Please design the plate that carries one bearing of a lifting shaft behind a machine frame. Take the shaft's centre as datum.

- **Frame:** a level 90 x 90 mm tube with 3 mm walls runs parallel to the shaft. Its rear face is 112 mm in front of the datum, its top 10 mm below.
- **Bearing:** a flanged unit, 137 mm square, with four 16 mm holes on a 105 mm square. The shaft is 45 mm thick and must go in and out from the rear in one piece, with its bearings on.
- **Chain guard:** held by an M6 screw through your plate, 85 mm behind and 56 mm below the datum. Its lug needs 12 mm of plate round the screw.

The bearing is pressed down with 4 kN in work, and with 8.6 kN if the drive stalls. The hall is damp. We need 120 a year.

The load hangs 112 mm behind a tube with only 3 mm walls. A plate welded to the rear wall alone would pull at that thin wall, so this one has hooks 50 mm long over and under the tube and is welded all round. The hooks stand 91 mm apart, 1 mm more than the tube, so the plate slips on.

It is laser-cut from 15 mm S235, which gives the four M14 threads about one diameter of depth. At the hooks' root the plate is some 154 mm deep: 8.6 kN x 112 mm gives only about 16 MPa.

A 52 mm slot, open to the rear, lets the 45 mm shaft in sideways. The lower rear corner runs out to 97 mm to carry the guard's 6.6 mm hole with its 12 mm land. Powder coating keeps off the damp.

CAD program (FreeCAD, mm):

```python
"""Bearing plate. Hooks over and under the top cross rail, and is welded all round; the slot lets the whole head shaft in from the rear."""

import math
import FreeCAD as App
import Part
from FreeCAD import Vector

SIDES = (-1, 1)
CLEAR = {4: 4.5, 6: 6.6, 8: 9, 10: 11, 12: 13.5, 16: 17.5}  # ISO 273, medium
HEAVY_T = 15  # stock plate
EDGE_R = 6
FRAME_L, FRAME_H = 1710, 1980
TUBE = 90
LIFT_PITCH, LIFT_TEETH = 19.05, 28  # ISO 606 12B-1
LIFT_R = LIFT_PITCH / 2 / math.sin(math.pi / LIFT_TEETH)
HEAD_X, HEAD_Z = 1822, 1990  # head shaft
BEARING_PLATE, BEARING_SLOT, BEARING_HOOK = 150, 52, (50, 10)
HOOK_PLAY, HOOK_R = 1, 4  # of the cross rail between a bearing plate's hooks, and the radius at their roots
GUARD_LAND = 12
GUARD_SCREW = (LIFT_R, 56)
UCF_E = 105  # bolt spacing


def square(side):
    return [(a * side / 2, b * side / 2) for a in SIDES for b in SIDES]


def upright_edges(shape):
    return [e for e in shape.Edges if abs(e.CenterOfMass.z - HEAVY_T / 2) < 1]


root, half, reach = FRAME_L - HEAD_X, BEARING_PLATE / 2, GUARD_SCREW[0] + GUARD_LAND
rail, tip, hook = FRAME_H - HEAD_Z, root - BEARING_HOOK[0], BEARING_HOOK[1]
under = rail - TUBE - HOOK_PLAY

points = [(root + hook, under - hook), (-half, -half), (reach, -half), (reach, 0), (half, 0), (half, half), (-half, half),
          (tip, rail + hook), (tip, rail), (root, rail), (root, under), (tip, under), (tip, under - hook)]
outline = Part.makePolygon([Vector(x, y, 0) for x, y in points + points[:1]])
plate = Part.Face(outline).extrude(Vector(0, 0, HEAVY_T))
plate = plate.makeFillet(EDGE_R, [e for e in upright_edges(plate) if e.CenterOfMass.x > root + 1])
plate = plate.makeFillet(HOOK_R, [e for e in upright_edges(plate) if abs(e.CenterOfMass.x - root) < 1])

r = BEARING_SLOT / 2
slot = Part.Wire([
    Part.Arc(Vector(0, r, 0), Vector(-r, 0, 0), Vector(0, -r, 0)).toShape(),
    Part.makeLine(Vector(0, -r, 0), Vector(2 * half, -r, 0)),
    Part.makeLine(Vector(2 * half, -r, 0), Vector(2 * half, r, 0)),
    Part.makeLine(Vector(2 * half, r, 0), Vector(0, r, 0)),
])
plate = plate.cut(Part.Face(slot).extrude(Vector(0, 0, HEAVY_T)))

holes = [Part.makeCylinder(14 / 2, HEAVY_T, Vector(u, v, 0)) for u, v in square(UCF_E)]
holes.append(Part.makeCylinder(CLEAR[6] / 2, HEAVY_T, Vector(GUARD_SCREW[0], -GUARD_SCREW[1], 0)))
for hole in holes:
    plate = plate.cut(hole)

result = plate
Part.show(result)
```
